Keep dust and chips out of a ball guide. The part sits on the end of a ball cassette and sweeps the raceway in the rail's side. Take the centre of the 4 mm balls as datum, x away from the rail. The rail's side face is at x 0.5. Its groove is 6 mm high at the mouth, has 45 degree flanks and ends in an arch that fits the balls. A relief 1 mm wide runs along the middle of the arch, with its floor at x -2.3. The cassette's end face runs from x 0.9 to 11.4 and 4.1 mm up and down. An M3 grease nipple, 5 mm across flats, screws into that face at x 5.75 and can hold the part. Speed is up to 3 m/s, with mineral grease, at 0 to 60 °C. Each drive has four such places, so 16,000 a year are needed.

Grease rules out natural rubber, and nitrile stands it well. The shape is flat, so it is die-cut from 2 mm sheet, the cheapest way to make 16,000 pieces.

The outline follows the rail with 0.2 mm of overlap. Its straight edge lies at x 0.3 against a rail face at 0.5. A tongue with 45 degree sides fills the groove's mouth, and a round nose of 2.2 mm radius presses on the arch, where a ball has 2 mm. More overlap all round would seal harder, but it would also drag on every stroke.

A round nose alone doesn't close the relief. It ends at x -2.2 and the floor is at -2.3, so a slit 1 mm wide and 0.1 to 0.16 mm deep would let fine dust through, and it would get deeper as the arch presses the nose back. The nose therefore has a rib in its middle, 1 mm wide and out to x -2.5. That gives 0.2 mm of overlap on the relief's floor, as on the arch. A larger radius wouldn't do, since the arch would hold the rubber off the floor. The rib stands out only 0.3 mm, too fine for bent steel rule, so the die must be milled from solid steel.

Outside the groove the wiper matches the cassette's end face, up to x 11.4 and 4.1 mm each way. A 3.2 mm hole lets the grease nipple through. Its hexagon clamps the rubber, so no other screw is needed. The outline is the same above and below its middle, so one shape fits all four places.

CAD program (FreeCAD, mm):

```python
"""Rail wiper."""

import FreeCAD as App
import Part
from FreeCAD import Vector

M3 = (3, 0.5, 2.5)
RAIL_W = 28
BALL_D = 4
BALL_X = 13.5
VEE_HALF = 3
RELIEF_X = 11.2
RELIEF_W = 1
TEE_X = 19.25
CASSETTE_OUT = 11.4
CASSETTE_LOW = 4.1
WIPER_T, WIPER_PRESS, NIPPLE_X = 2, 0.2, TEE_X - BALL_X

edge = RAIL_W / 2 - BALL_X - WIPER_PRESS
outline = [(edge, -CASSETTE_LOW), (CASSETTE_OUT, -CASSETTE_LOW), (CASSETTE_OUT, CASSETTE_LOW), (edge, CASSETTE_LOW),
           (edge, VEE_HALF), (edge - 2, VEE_HALF - 2), (edge - 2, 2 - VEE_HALF), (edge, -VEE_HALF)]
points = [Vector(x, y, 0) for x, y in outline]
body = Part.Face(Part.makePolygon(points + points[:1])).extrude(Vector(0, 0, WIPER_T))

ball = Part.makeCylinder(BALL_D / 2 + WIPER_PRESS, WIPER_T)
rib_l = BALL_X - RELIEF_X + WIPER_PRESS
rib = Part.makeBox(rib_l, RELIEF_W, WIPER_T, Vector(-rib_l, -RELIEF_W / 2, 0))  # the rib wipes the relief's floor
wiper = body.multiFuse([ball, rib]).removeSplitter()

hole = Part.makeCylinder(M3[0] / 2 + 0.1, WIPER_T + 2, Vector(NIPPLE_X, 0, -1))
wiper = wiper.cut(hole)

result = wiper
Part.show(result)
```
